The front ball bearing of a servo motor, 90 mm outside and 23 wide, needs a seat that stays tight while the die-cast aluminium flange around it warms by 60 K. All stations are measured back from the mounting face. The bearing lies from 5.5 to 28.5, and the flange's hub, 115 across, surrounds the part from 3 to 17. The winding's resin ring, 108 inside, begins at 18, and the rotor core at 33. A cap with its underside at 2.75 presses on the outer ring; it is drawn down by four M4 screws on a 100 mm circle at 45°, with about 7,500 N in all, and sealed by an O-ring of 90 x 1.5. The bearing passes on 3,110 N radially, and thrust of up to 1,240 N forward and 860 N back. We need 6,000 a year.

An aluminium seat would open by 90 × 11e-6 × 60 = 0.06 mm, so this is mild steel, turned, with the flange cast round it. A rib 4 mm wide and 1.5 high locks it lengthwise in the casting.

The body is 106 across from 3 to 17 mm behind the mounting face. That leaves metal for four M4 threads 10 deep, whose drilled ends stop short of the step. Behind the step it narrows to 96, which passes inside the 108 mm resin ring with 6 mm to spare all round.

The bearing's rear face rests on a 2 mm lip with an 80 mm hole. The cap's clamping and the rearward thrust shear that lip at (7,500 + 860) / (π × 90 × 2) = 15 MPa. Bending governs: inside its 1.5 mm corner the ring presses between 80 and 87 across, on average 3.25 mm from the lip's root, which gives 6 × 8,360 × 3.25 / (π × 90 × 2²) = 144 MPa. Mild steel yields at about 235, so the lip holds, but it must not be made thinner. At the mouth, a rebate 94 across and 1 deep leaves the O-ring 1.25 mm under the cap, a squeeze of a sixth. The 90 mm bore is H7; it is cut to size after casting, since the shrinking aluminium closes it.

The model, in FreeCAD:

```python
"""Front sleeve, drawn finished; z = 0 is the flange's mounting face, and stations behind it are negative.

It is cast in with stock in its bore, which is then cut in one holding with the rim that centres the flange on its machine.
"""

import FreeCAD as App
import Part
from FreeCAD import Vector
from math import cos, radians, sin, tan

PITCH = {3: 0.5, 4: 0.7, 5: 0.8, 6: 1, 8: 1.25}
DRILL_POINT = 118


def turned_by(point, angle):
    x, y = point
    return (x * cos(radians(angle)) - y * sin(radians(angle)), x * sin(radians(angle)) + y * cos(radians(angle)))


def pattern(point, count):
    return [turned_by(point, 360 * k / count) for k in range(count)]


def on_circle(radius, count, start=0):
    return pattern(turned_by((radius, 0), start), count)


FRONT_BEARING = (40, 90, 23)
FRONT_BEARING_AT = -5.5
FRONT_SLEEVE_D, FRONT_SLEEVE_AT, FRONT_SLEEVE_STEP, SLEEVE_TAIL_D, SLEEVE_LIP = 106, -3, -17, 96, (80, 2)
SLEEVE_RIB = (1.5, 4)
CAP_GAP = 0.25
CAP_CORD_GAP = 1.25  # from the floor of the O-ring's rebate to the cap
CAP_SCREW_POINTS = on_circle(50, 4, 45)
CAP_THREAD = 10


def half_section(outline):
    points = [Vector(d / 2, 0, z) for d, z in outline]
    return Part.Face(Part.makePolygon(points + points[:1]))


def spin(outline):
    """Revolves an outline of diameters and stations."""
    return half_section(outline).revolve(Vector(0, 0, 0), Vector(0, 0, 1), 360)


def cord_rebate(d, face, way, depth):
    """The mouth of a bore, with room for an O-ring that the next piece squeezes."""
    return [(d + 4, face), (d + 4, face - way * depth), (d + 0.6, face - way * depth), (d, face - way * (depth + 0.3))]


def ribbed(d, z0, z1):
    """The outside of a cast-in sleeve, from z0 back to z1."""
    height, width = SLEEVE_RIB
    start, end = (z0 + z1 + width) / 2, (z0 + z1 - width) / 2
    return [(d, z0), (d, start + height), (d + 2 * height, start), (d + 2 * height, end), (d, end - height), (d, z1)]


def tap_drill(d):
    return round(d - PITCH[d] + 0.001, 1)


def drill_depth(d, thread):
    return thread + 2 * PITCH[d]


def point_length(d):
    return d / 2 / tan(radians(DRILL_POINT / 2))


def drilled(d, depth):
    return spin([(0, 1), (d, 1), (d, -depth), (0, -depth - point_length(d))])


def tapped(d, thread):
    hole = drilled(tap_drill(d), drill_depth(d, thread))
    return hole.fuse(Part.makeCylinder(d / 2, thread + 1, Vector(0, 0, -thread))).removeSplitter()


def place(feature, points, z):
    """Repeats a feature at points of the plane at z."""
    return [feature.translated(Vector(x, y, z)) for x, y in points]


FRONT_BEARING_END = FRONT_BEARING_AT - FRONT_BEARING[2]
FRONT_SLEEVE_END = FRONT_BEARING_END - SLEEVE_LIP[1]
FRONT_SLEEVE_OUTSIDE = ribbed(FRONT_SLEEVE_D, FRONT_SLEEVE_AT, FRONT_SLEEVE_STEP)
FRONT_SLEEVE_TAIL = [(SLEEVE_TAIL_D, FRONT_SLEEVE_STEP), (SLEEVE_TAIL_D, FRONT_SLEEVE_END + 1.5), (SLEEVE_TAIL_D - 3, FRONT_SLEEVE_END)]
FRONT_SLEEVE_BORE = [*cord_rebate(FRONT_BEARING[1], FRONT_SLEEVE_AT, 1, CAP_CORD_GAP - CAP_GAP), (FRONT_BEARING[1], FRONT_BEARING_END),
                     (SLEEVE_LIP[0], FRONT_BEARING_END), (SLEEVE_LIP[0], FRONT_SLEEVE_END)]

sleeve = spin([*FRONT_SLEEVE_OUTSIDE, *FRONT_SLEEVE_TAIL, *FRONT_SLEEVE_BORE[::-1]])
sleeve = sleeve.cut(place(tapped(4, CAP_THREAD), CAP_SCREW_POINTS, FRONT_SLEEVE_AT))

result = sleeve
Part.show(result)
```
